Each position of a 24-port extraction manifold needs a passage through the lid, from cartridge to outlet tip. Depths run down from the lid's top face.

- Lid: 19 mm thick. Its hole is 6.5 mm, reamed, to 4 mm; then 1/4-28 thread to 16 mm; then 7 mm.
- Above: female Luer lock to ISO 80369-7, for cartridges and plugs.
- Below: male Luer slip, same standard, free below the lid for a push-on tip.
- The sample may touch nothing but this part, and the joint with the lid must hold 68 kPa of vacuum without tape or glue.
- Undoing a plug twists it with up to 150 N mm; it must not unscrew.
- Neighbours are 21 mm away; it is fitted with a spanner.
- Samples in water, methanol, acetonitrile or hexane.
- Volume: 12,000 a year.

One piece from cartridge to tip keeps the sample off the lid. At 12,000 a year I mould it in medical PP, drawn along its axis, with two slides for the hub and lugs and a threaded insert that unscrews. No parting line then crosses a cone or the seal.

The seal is a plain band under the hexagon, 6.6 mm across and 3 mm long. The thread pulls it into the 6.5 mm seat, 0.1 mm tight. I estimate that it holds about 200 N mm, above the 150 of a plug; that is still to be tested. The hexagon is 8 mm across flats.

The upper cone is 8.5 mm deep, from 4.29 mm at 6%. The lower one is 7.6 mm long and ends at 3.96 mm. A 3.3 mm bore right through would leave that end a wall of 0.3 mm. So the bore steps down near the end of the thread, to about 2 mm, and that end keeps a wall of 0.9 mm. The two core pins meet at that step.

The part in FreeCAD (millimetres):

```python
"""Luer fitting."""

import math

import FreeCAD as App
import Part
from FreeCAD import Vector

DRAFT = 0.5  # degrees, on the bore below the upper cone
SLOPE = math.tan(math.radians(DRAFT))
LID_T = 19
PORT_SEAT_D = 6.5
RELIEF_DEPTH = 0.7
EDGE = 0.5
LUER_TAPER, LUER_TIP_D, LUER_MOUTH_D = 0.06, 3.96, 4.29
LUER_L = 7.6
LUER_DEPTH = 8.5
LOCK_LEAD = 5
HUB_D, HUB_L, LUG_D, LUG_W, LUG_T = 6.5, 5.6, 7.8, 3, 0.85
HEX_AF, HEX_CORNERS, HEX_H = 8, 8.9, 2.5
PORT_D = 6.35
PORT_THREAD_L = 15.5
BAND_D, BAND_L = PORT_SEAT_D + 0.1, 3  # drawn into the lid's seat by the thread, it seals the port and holds against a plug's torque
SPOUT_D, FITTING_BORE, SPOUT_BORE = 5, 3.3, 2.2
MOUTH_Z = HEX_H + HUB_L


def polygon_face(points):
    return Part.Face(Part.makePolygon(points + points[:1]))


def turned(profile):
    """A solid of revolution about Z, from (diameter, z) points."""
    face = polygon_face([Vector(d / 2, 0, z) for d, z in profile])
    return face.revolve(Vector(0, 0, 0), Vector(0, 0, 1), 360)


def fitting_bore():
    seat_end, spout_end, step = MOUTH_Z - LUER_DEPTH, -LID_T - LUER_L, -PORT_THREAD_L
    waist = SPOUT_BORE - 2 * SLOPE * (step - spout_end)
    return turned([(0, MOUTH_Z), (LUER_MOUTH_D, MOUTH_Z), (LUER_MOUTH_D - LUER_TAPER * LUER_DEPTH, seat_end), (FITTING_BORE, seat_end - EDGE),
                   (FITTING_BORE - 2 * SLOPE * PORT_THREAD_L, step + 1), (waist, step), (SPOUT_BORE, spout_end), (0, spout_end)])


# Luer female lock above, Luer male slip below; z = 0 bears on the lid
spout_end, rise = -LID_T - LUER_L, LUG_W / 2 * LOCK_LEAD / (math.pi * LUG_D)

# two lugs, whose undersides follow the lock thread
lug = polygon_face([
    Vector(0, -LUG_W / 2, MOUTH_Z),
    Vector(0, -LUG_W / 2, MOUTH_Z - LUG_T - rise),
    Vector(0, LUG_W / 2, MOUTH_Z - LUG_T + rise),
    Vector(0, LUG_W / 2, MOUTH_Z),
]).extrude(Vector(LUG_D, 0, 0))
lugs = lug.fuse(lug.rotated(Vector(0, 0, 0), Vector(0, 0, 1), 180))
lugs = lugs.common(Part.makeCylinder(LUG_D / 2, 2 * MOUTH_Z))

body = turned([(0, spout_end), (LUER_TIP_D, spout_end), (LUER_TIP_D + LUER_TAPER * LUER_L, -LID_T), (SPOUT_D, -LID_T),
               (SPOUT_D, -PORT_THREAD_L - RELIEF_DEPTH), (PORT_D, -PORT_THREAD_L), (PORT_D, -BAND_L - EDGE), (BAND_D, -BAND_L), (BAND_D, 0),
               (HUB_D, 0), (HUB_D, MOUTH_Z), (0, MOUTH_Z)])

hex_r = HEX_AF / 2 / math.cos(math.radians(30))
hexagon = polygon_face([
    Vector(hex_r * math.cos(math.radians(a)), hex_r * math.sin(math.radians(a)), 0)
    for a in range(30, 390, 60)
]).extrude(Vector(0, 0, HEX_H))
hexagon = hexagon.common(Part.makeCylinder(HEX_CORNERS / 2, HEX_H))

fitting = body.fuse(lugs).fuse(hexagon).removeSplitter()
result = fitting.cut(fitting_bore()).removeSplitter()
Part.show(result)
```
